At the front of a MIG torch, the contact tip has to be joined to the live copper neck, and shielding gas let out round it. Measured forward from the neck's end face, which is 15.9 mm across and has an M10 × 1 thread 14 mm deep, the tip's shoulder seats at 22 mm and its M6 thread reaches back to 14 mm; a loose ceramic ring round the neck's end, 16 mm in bore and widened to 17.2 mm from 0 to 3 mm, must be kept from sliding off. The dead nozzle round it all is 17.6 mm inside, 350 A pass, a 3.2 mm wire liner runs through the middle, and 3,000 are needed a year.

One turned brass piece does it, with a male M10 × 1 thread behind and M6 in front.

The thread alone is a poor path for the current: at its relief only 28 mm² of metal is left round the 6 mm bore, or 12 A/mm². So a collar, 17 mm across and 2 mm thick, is drawn tight against the neck's end. It touches over about 119 mm², which makes 2.9 A/mm². The same collar fits the ceramic ring's wide end and keeps the ring on.

A body round all over would give a spanner no hold, either to draw the collar tight or to keep the piece still while a tip is unscrewed. So it has two flats, 12 mm across, milled from 14 mm to the front end at 22 mm; they leave 3 mm of wall round the M6 thread.

The body is 14 mm across, which leaves 1.8 mm to the nozzle for gas and insulation. Two cross holes of 2 mm, 6 mm ahead of the neck, give four outlets with 12.6 mm² together. The bore round the liner has 20 mm², so the outlets set the flow and share it evenly. Between bore and M6 thread the hole narrows to the tapping size of 5 mm.

CAD program (CadQuery, mm):

```python
"""Gas diffuser."""

import cadquery as cq

DIFFUSER_END = 22
DIFFUSER_START = -12
LEAD = 0.3

# its collar keeps the insulator on
DIFFUSER = [
    (3 + LEAD, DIFFUSER_START),
    (5 - LEAD, DIFFUSER_START),
    (5, DIFFUSER_START + LEAD),
    (5, -2),
    (4.25, -2),
    (4.25, 0),
    (8.5 - LEAD, 0),
    (8.5, LEAD),
    (8.5, 2 - LEAD),
    (8.5 - LEAD, 2),
    (7, 2),
    (7, DIFFUSER_END - LEAD),
    (7 - LEAD, DIFFUSER_END),
    (3 + LEAD, DIFFUSER_END),
    (3, DIFFUSER_END - LEAD),
    (3, 12),
    (2.5, 12),
    (2.5, 9),
    (3, 9),
    (3, DIFFUSER_START + LEAD),
]

diffuser = cq.Workplane("XZ").polyline(DIFFUSER).close().revolve(360, (0, 0), (0, 1))

# gas holes, right across the bore
for plane in ("YZ", "XZ"):
    gas_hole = cq.Workplane(plane, origin=(0, 0, 6)).circle(1).extrude(10, both=True)
    diffuser = diffuser.cut(gas_hole)

# 12 across, to draw the collar tight
spanner_flats = (
    cq.Workplane("XY", origin=(0, 0, 14))
    .pushPoints([(8, 0), (-8, 0)])
    .rect(4, 16)
    .extrude(DIFFUSER_END + 2 - 14)
)

result = diffuser.cut(spanner_flats)
```
